Upper half of a toy quadcopter's camera case. Datum: the lens head's tilt axis; y points to the tail, z up; mm.
- The lower half meets it at z = 0 with the same outline: 40 wide, rear at y = 67.5, two round cheeks of radius 11.9 at the front with an 18.2 gap for the head. Its locating ribs rise 1 inside the side walls.
- Head: 6 mm trunnions out to x = ±12.6, with rubber rings 6 x 1 at ±10.75 for friction. On each side a 2 mm pin at radius 7 reaches x = ±10.3 and must stop at 22.5° above level.
- Video board, top face at z = -1.8, holes at (±12.4, 18) and (±12.4, 46). Screws 1.4 x 5 come up through it, heads seated at -3.6.
- A hanger sits on top at z = 9, with two such screws at (±3, 22.9) through its 1.2 floor.
- A flat ribbon, 6 wide, enters from the head at x = 0, and rises to z = 4.8 as the head tilts; a plug, 6.8 x 3.2, at x = -20, y = 31, z = -0.2.
- Silver finish without metal flake, since a Wi-Fi aerial lies in the case; 100,000 a year.

A silver finish without metal flake means a pearl paint, which ABS takes well, and a 1 mm wall is stiff enough for a case this small. Inside corners are rounded with 0.5 mm.

Four bosses reach below the seam to z = -1.8, so the screws that close the case also clamp the video board. They keep 5 - 1.2 - 0.6 = 3.2 mm of thread. Holes only as deep as the screws need would end at z = 2 and leave these four solid above, 3.2 mm thick where they meet the 1 mm roof, which would sink there and show it through the paint. So their holes run on up to z = 8, narrowing from 1.15 to 0.95 mm, and only a ring 1.1 mm thick meets the roof. Two more bosses under the roof give the hanger's screws 3.8 mm.

Each cheek has half of a 6.2 mm bearing for its trunnion. Small ribs round the ring are cut to 7.6 mm across, which squeezes the rubber by 0.2 mm and gives the friction that holds the aim. A slot in each cheek ends at z = 3.7, where it stops the pin.

The openings for ribbon and plug are cut half into this part at the seam, so they need no slides in the mould. Their sides lean by 4°, because steel shuts on steel there.

The model, in FreeCAD:

```python
"""Camera top."""

import math
import FreeCAD as App
import Part
from FreeCAD import Vector

ABS_WALL = 1.0
DRAFT, BORE_DRAFT, WINDOW_DRAFT = 1.0, 0.6, 4  # windows at a seam lean further, since steel shuts on steel there
INSIDE_R = 0.5  # corners between the walls of the ABS pieces
SMALL_SCREW = dict(d=1.4, length=5, pilot=1.1, boss=3.0)
CAMERA_AT = (0, -24.5, 41.2)
CASE_W, CASE_REAR, CASE_Z, BARREL_R, CHEEK_X, CASE_FRONT = 40, 67.5, (-7, 9), 11.9, 9.1, 12.4
CASE_EDGE = 1.8
CASE_SCREWS = [(x, y) for x in (-12.4, 12.4) for y in (18, 46)]
TILT = 45
TRUNNION_D, TRUNNION_X, RING_X, RING_CORD, RING_SQUEEZE = 6, 12.6, 10.75, 1.0, 0.2
STOP_R = 7
STOP_D = 2
VIDEO_Z = -2.4
VIDEO_T = 0.6
VIDEO_SOCKET_AT, PLUG_WINDOW = (-13.9, 31), (7.5, 4)  # the lead plugs in from outside
POST_Y = (-5.8, 2.6)
HANGER_SCREW_X = 3


def taper(d, z0, z1, draft=BORE_DRAFT):
    """A drafted pin along z: d across at z0, wider toward z1 (narrower, if the draft is negative)."""
    foot, way, length = Vector(0, 0, z0), Vector(0, 0, z1 - z0), abs(z1 - z0)
    if not draft:
        return Part.makeCylinder(d / 2, length, foot, way)
    return Part.makeCone(d / 2, d / 2 + length * math.tan(math.radians(draft)), length, foot, way)


def block(xs, ys, z0, z1, draft):
    """A block between two x and two y at z0, which widens toward z1 above it by its draft."""
    more = (z1 - z0) * math.tan(math.radians(draft))
    (x0, x1), (y0, y1) = sorted(xs), sorted(ys)
    # a wedge tapers along its y, so it is made lying down and then stood up
    wedge = Part.makeWedge(x0, z0, -y1, -y1 - more, x0 - more, x1, z1, -y0, -y0 + more, x1 + more)
    return wedge.rotated(Vector(0, 0, 0), Vector(1, 0, 0), 90)


def across(width, middle=0.0):
    return middle - width / 2, middle + width / 2


def side_of(side, a, b):
    return side * a, side * b


def at_each(points, solid):
    return [solid.translated(Vector(x, y, 0)) for x, y in points]


def lead_in(screw, z, way):
    return Part.makeCone(screw["d"] / 2 + 0.15, screw["pilot"] / 2 - 0.05, 0.4, Vector(0, 0, z - 0.05 * way), Vector(0, 0, way))


def pilot(screw, z, way, through):
    """A pilot hole from the face at z, for a screw that has passed through so much before it."""
    return taper(screw["pilot"], z - 0.05 * way, z + way * (screw["length"] - through + 0.6), 0).fuse(lead_in(screw, z, way))


def plate(half, front, rear, r, more):
    """A plate up from z = 0 with rounded rear corners, whose sides and rear have moved out by more at its top."""
    high, inner = BARREL_R + 1, half - r
    sides = Part.Face(Part.makePolygon([
        Vector(-half, front, 0), Vector(half, front, 0),
        Vector(half + more, front, high), Vector(-half - more, front, high), Vector(-half, front, 0)]))
    back = Part.Face(Part.makePolygon([
        Vector(-inner, front, 0), Vector(-inner, rear, 0),
        Vector(-inner, rear + more, high), Vector(-inner, front, high), Vector(-inner, front, 0)]))
    corner = Part.makeCone(r, r + more, high, Vector(inner, rear - r, 0), Vector(0, 0, 1), 90)
    return sides.extrude(Vector(0, rear - r - front, 0)).multiFuse([
        back.extrude(Vector(2 * inner, 0, 0)),
        corner,
        corner.mirror(Vector(0, 0, 0), Vector(1, 0, 0))]).removeSplitter()


def case_plan(wall):
    """The camera's case seen from above, drafted up from z = 0."""
    half, cheek, front, rear, r = CASE_W / 2 - wall, CHEEK_X + wall, CASE_FRONT + wall, CASE_REAR - wall, BARREL_R - wall
    more = (BARREL_R + 1) * math.tan(math.radians(DRAFT))
    outline = plate(half, -r - 2, rear, 3 - wall, -more)
    gap = plate(cheek, -r - 3, front, 0, more)  # between the cheeks
    return outline.cut(gap)


def case_body(wall=0.0):
    """The camera's case above the seam: two round cheeks and the box behind them."""
    half, rear, r = CASE_W / 2 - wall, CASE_REAR - wall, BARREL_R - wall
    roof = CASE_Z[1] - wall
    meet = Vector(-CASE_W, math.sqrt(r ** 2 - roof ** 2), roof)  # where the barrel runs into the roof
    start = Vector(-CASE_W, -r, 0)
    arc = Part.Arc(start, Vector(-CASE_W, 0, r), meet).toShape()
    lines = Part.makePolygon([meet, Vector(-CASE_W, rear + 2, roof), Vector(-CASE_W, rear + 2, 0), start])
    profile = Part.Face(Part.Wire([arc] + lines.Edges))
    body = profile.extrude(Vector(2 * CASE_W, 0, 0)).common(case_plan(wall))
    rims = [e for e in body.Edges
            if abs(e.CenterOfMass.x) > half - 0.5 and e.CenterOfMass.z > 1 and e.CenterOfMass.y < r
            and not isinstance(e.Curve, Part.Line)]
    return body.makeFillet(CASE_EDGE - wall, rims)


def case_room():
    """The hollow of the case above the seam, rounded where its walls meet."""
    plan = case_plan(ABS_WALL)
    r, x = BARREL_R - ABS_WALL, -CASE_W / 2
    arc = Part.Arc(Vector(x, -r, 0), Vector(x, 0, r), Vector(x, r, 0)).toShape()
    line = Part.LineSegment(Vector(x, r, 0), Vector(x, -r, 0)).toShape()
    cheeks = Part.Face(Part.Wire([arc, line])).extrude(Vector(CASE_W, 0, 0)).common(plan)
    cheeks = cheeks.makeFillet(CASE_EDGE - ABS_WALL, [
        e for e in cheeks.Edges if e.CenterOfMass.z > 1 and not isinstance(e.Curve, Part.Line)])

    roof = CASE_Z[1] - ABS_WALL
    room = Part.makeBox(CASE_W, CASE_REAR, roof, Vector(-CASE_W / 2, 0, 0)).common(plan)
    room = room.makeFillet(INSIDE_R, [
        e for e in room.Edges if e.CenterOfMass.z > roof - 0.001 and e.CenterOfMass.y > 1])
    return room.fuse(cheeks).removeSplitter()


def along_x(d, x0, x1):
    return Part.makeCylinder(d / 2, x1 - x0, Vector(x0, 0, 0), Vector(1, 0, 0))


def case_notches():
    """Openings at the case's seam: the trunnions' saddles with their ring grooves, the slot whose ends stop the tilt, and ways for ribbon and plug."""
    stop = STOP_R * math.sin(math.radians(TILT / 2)) + STOP_D / 2
    groove = TRUNNION_D + 2 * (RING_CORD - RING_SQUEEZE)
    return [along_x(TRUNNION_D + 0.2, -TRUNNION_X - 1, TRUNNION_X + 1),
            *[along_x(groove, *across(1.5, s * RING_X)) for s in (-1, 1)],
            block(across(2 * RING_X), (STOP_R - 2, STOP_R + 1.5), -0.1, stop, -WINDOW_DRAFT),
            block(across(8.5), across(4, CASE_FRONT), -0.1, 5.5, -WINDOW_DRAFT),
            block(across(3, -CASE_W / 2), across(PLUG_WINDOW[0], VIDEO_SOCKET_AT[1]), -0.1, PLUG_WINDOW[1] / 2, -WINDOW_DRAFT)]


def case_half():
    """The upper half of the case."""
    saddles = [block(across(ABS_WALL, s * (TRUNNION_X - 0.6)), across(9.4), 0, BARREL_R, BORE_DRAFT) for s in (-1, 1)]
    ribs = [block(side_of(s, CHEEK_X + 0.4, TRUNNION_X - 0.6), across(ABS_WALL, y), 2, BARREL_R, BORE_DRAFT)
            for s in (-1, 1) for y in (-2, 2)]  # ribs that squeeze the rings
    inside = saddles[0].multiFuse(saddles[1:] + ribs).common(case_body(ABS_WALL / 2))
    bosses = at_each(CASE_SCREWS, taper(SMALL_SCREW["boss"], VIDEO_Z + VIDEO_T, CASE_Z[1] - ABS_WALL / 2))
    half = case_body().cut(case_room())
    half = half.multiFuse(inside.Solids + bosses).removeSplitter()
    for notch in case_notches():
        half = half.cut(notch)
    return half


def hanger_screws():
    return [(s * HANGER_SCREW_X, sum(POST_Y) / 2 - CAMERA_AT[1]) for s in (-1, 1)]


screw = SMALL_SCREW
top = case_half()
top = top.multiFuse(at_each(hanger_screws(), taper(screw["boss"], CASE_Z[1] - 4.2, CASE_Z[1] - 0.3))).removeSplitter()
for hole in at_each(hanger_screws(), pilot(screw, CASE_Z[1], -1, 0.5)):
    top = top.cut(hole)
face = VIDEO_Z + VIDEO_T  # where the case screws' bosses meet the video board
core = taper(screw["pilot"] + 0.05, face, CASE_Z[1] - ABS_WALL, -BORE_DRAFT).fuse(lead_in(screw, face, 1))
for hole in at_each(CASE_SCREWS, core):  # cored up to the roof against sink marks
    top = top.cut(hole)

result = top.removeSplitter()
Part.show(result)
```
